Small teaching robots need grip on smooth floors, from a tyre that pupils can fit by hand. It goes on a rigid plastic rim. Sizes are radii and distances from the wheel's middle plane, in millimetres.

- Rim flanges: radius 26.75, from 11.6 to 13 on each side.
- Bead seats: radius 24.5, from 9.6 to 11.6.
- Bed between them: radius 22, out to 7.4.
- Finished wheel: 65 across, at most 28 wide.
- Load: 1.2 N in use, about 6 N when someone leans on the robot.
- A held wheel may put 0.1 Nm between tyre and rim.
- No glue and no air pressure.
- 6,000 a year, indoors.

Grip and stretch both call for rubber. I mould it in natural rubber and strip it off its core, which the stretch also allows.

It is a hollow shell, 27 mm wide, with a tread band 2.4 mm thick. The load is only a few newtons, so the shell carries it without air, and a thin wall strips and fits easily.

The beads are 2 mm wide, to fill their seats, and have a radius of 24 mm on a 24.5 mm seat. That 2% stretch holds the tyre without glue. The side walls close round the flanges with the same 0.5 mm of stretch, so the tyre can't walk sideways. Whether this grip carries the full 0.1 Nm has to be tested; a slip would do no harm.

The tread has 44 S-shaped cross grooves and five ring grooves, all 0.7 mm wide. The cross grooves are only 0.6 mm deep, so they release from the mould. The shoulders are rounded to 4 mm.

The model, in CadQuery:

```python
"""Tyre."""

import cadquery as cq

WHEEL_D = 65
TYRE_WIDE = 27
TYRE_STRETCH = 0.5  # the beads are 2% smaller than their seats
RIM_D, RIM_FACE, FLANGE_IN, BEAD_R, BEAD_IN = 53.5, 13, 11.6, 24.5, 9.6
TREAD_BLOCKS, GROOVE, TREAD_DEEP, TREAD_SKEW, RING_GROOVES = 44, 0.7, 0.6, 2.2, (-8, -3.7, 0, 3.7, 8)
AXLE = ((0, 0, 0), (0, 1, 0))  # the wheel's axis in the plane of its section


def mirrored_section(*half):
    """A section of the wheel from the points (r, z) of its outer half."""
    return cq.Workplane("XZ").polyline([(r, -z) for r, z in half[::-1]] + list(half)).close()


r, side, floor = WHEEL_D / 2, TYRE_WIDE / 2, WHEEL_D / 2 - TREAD_DEEP
inner, outer = RING_GROOVES[-2:]
lip = RIM_D / 2 - TYRE_STRETCH  # the side walls close on the rim's flanges

# one S-shaped cross groove
path = [(-TREAD_SKEW, -side - 1), (-TREAD_SKEW, -outer), (TREAD_SKEW, outer), (TREAD_SKEW, side + 1)]
tread_floor = (
    mirrored_section((floor, inner), (floor - 0.45, 10.3), (floor - 1.4, 12), (r - 3.5, side + 0.1), (20, side + 0.1))
    .revolve(360, *AXLE)
    .rotate((0, 0, 0), (0, 0, 1), 180)  # keeps the seam away from the groove
)
groove = (
    cq.Workplane("YZ", origin=(r - 3.8, 0, 0))
    .polyline([(y + GROOVE, z) for y, z in path] + path[::-1])
    .close()
    .extrude(5)
    .cut(tread_floor)
)

cavity = mirrored_section(
    (r - 2.4, 9.4), (r - 3.6, 10.9), (r - 4.8, 10.9), (BEAD_R + 1.4, BEAD_IN), (20, BEAD_IN)
).revolve(360, *AXLE)
ring_grooves = (
    cq.Workplane("XZ")
    .pushPoints([(floor - 0.1 - abs(z) / 40 + 1, z) for z in RING_GROOVES])
    .rect(2, GROOVE)
    .revolve(360, *AXLE)
)
tyre = (
    mirrored_section((r, inner), (r - 0.6, side), (lip + 0.9, side), (lip, RIM_FACE - 0.4), (lip, FLANGE_IN),
                     (BEAD_R - TYRE_STRETCH, FLANGE_IN))
    .revolve(360, *AXLE)
    .edges(cq.selectors.RadiusNthSelector(-2))  # the two shoulders
    .fillet(4)
    .cut(cavity)
    .cut(ring_grooves)
)

cross_grooves = (
    cq.Workplane("XY")
    .polarArray(0, 180 / TREAD_BLOCKS, 360, TREAD_BLOCKS)
    .eachpoint(lambda loc: groove.val().moved(loc))
)
result = tyre.cut(cross_grooves)
```
